In a conveyor stand, each leg is welded under a long rail. This piece is a second load path over that weld, on the stand's outer side. Positions are from the leg's centreline and from the joint between leg and rail.

- Leg: square tube, 80 mm wide. Rail: 120 mm high. Their outer faces are flush.
- Both have M8 rivet nuts, set flush: two in the leg, 22 mm below the joint, and two in the rail, 28 mm above it, all at ±20 mm.
- Load along the rail: 2.7 kN in either direction, a leg's share when a carriage on the stand hits its buffers.
- It must come off, so that the weld can be inspected.
- It may not stand out past the leg's edges.
- Indoors, wiped down daily.
- 100 a year.

Four threads in two flush faces ask for a flat plate. It crosses the weld, where a bead only 1 mm proud would keep a plain plate from lying flat on both. A groove 2 mm deep therefore runs across its full width, on the face against the tubes, and clears a bead up to 2 mm proud. A higher one must be ground down to that before the stand is painted.

The rail's lower edge is rounded to 10 mm, and the weld fills that corner, from the joint to 10 mm above it. The groove reaches from 11 mm below the joint to 17 mm above it. That is midway between the screws, so the plate fits either way up, and turned round it fits the stand's other side. The groove ends 6.5 mm short of the holes, so the plate bears on the tubes at all four screws.

The plate is laser-cut from 6 mm S235, holes included. The groove is then milled, and the plate is painted before it is screwed on.

The holes are 9 mm for M8, which takes up the small errors between two tubes that have been drilled apart and then welded.

The plate is 72 mm wide, so it lies 4 mm inside the leg's edges on both sides. It is 86 mm high, with at least 16 mm from each hole's centre to the edge.

If the weld cracks, 2.7 kN passes from one pair of screws to the other, 50 mm away. Each pair then also takes 2,700 × 25 = 67 N m. On the plate's 6 × 72 mm section, less two holes, that is 17 MPa. The groove leaves 4 × 72 mm, which takes at most 2,700 × 14 = 38 N m, or 11 MPa. Each screw sees about 2.2 kN. The plate has ample strength, and 6 mm mainly keeps it flat under the screw heads.

The part in build123d (millimetres):

```python
"""Leg strap. Z is the height above the floor; the joint between leg and rail lies at 1277. The grooved face, toward -Y, lies against the tubes."""

from build123d import *

CLEARANCE = {3: 3.4, 4: 4.5, 5: 5.5, 6: 6.6, 8: 9, 10: 11, 12: 13.5, 16: 17.5, 20: 22}


def grid(firsts, seconds):
    return [(a, b) for a in firsts for b in seconds]


def about(middle, half):
    return (middle - half, middle + half)


def mid(span):
    return (span[0] + span[1]) / 2


def extent(span):
    return span[1] - span[0]


STRAP_SCREWS, STRAP_T = grid(about(0, 20), (1255, 1305)), 6  # two in the leg, two in the rail
GROOVE_HALF, GROOVE_DEPTH = 14, 2  # clears the weld's bead; midway between the screws, so that the strap fits either way up
ALONG = {"X": (1, 0, 0), "Y": (0, 1, 0), "Z": (0, 0, 1)}
CENTRE = [(0, 0)]


def prism(sketch, axis, span, mode=Mode.ADD):
    """Extrudes a sketch along an axis. Its two coordinates are (y, z) for X, (x, z) for Y and (x, y) for Z."""
    start = {"X": Plane.YZ.offset(span[0]), "Y": Plane.XZ.offset(-span[0]), "Z": Plane.XY.offset(span[0])}[axis]
    extrude(start * sketch, amount=extent(span), dir=ALONG[axis], mode=mode)


def circles(d, spots=CENTRE, bore=0):
    with BuildSketch() as sketch:
        with Locations(*spots):
            Circle(d / 2)
            if bore:
                Circle(bore / 2, mode=Mode.SUBTRACT)
    return sketch.sketch


def rectangles(w, h, spots=CENTRE, r=0):
    with BuildSketch() as sketch:
        with Locations(*spots):
            RectangleRounded(w, h, r) if r else Rectangle(w, h)
    return sketch.sketch


def rectangle(first, second, r=0):
    return rectangles(extent(first), extent(second), [(mid(first), mid(second))], r)


def holes(axis, d, span, spots=CENTRE):
    prism(circles(d, spots), axis, span, Mode.SUBTRACT)


(_, low), (_, high), through = *STRAP_SCREWS[:2], about(0, STRAP_T / 2)
with BuildPart() as plate:
    prism(rectangle(about(0, 36), (low - 18, high + 18), 5), "Y", through)
    holes("Y", CLEARANCE[8], through, STRAP_SCREWS)
    prism(rectangle(about(0, 40), about(mid((low, high)), GROOVE_HALF)), "Y", (-STRAP_T / 2, GROOVE_DEPTH - STRAP_T / 2), Mode.SUBTRACT)

result = plate.part
```
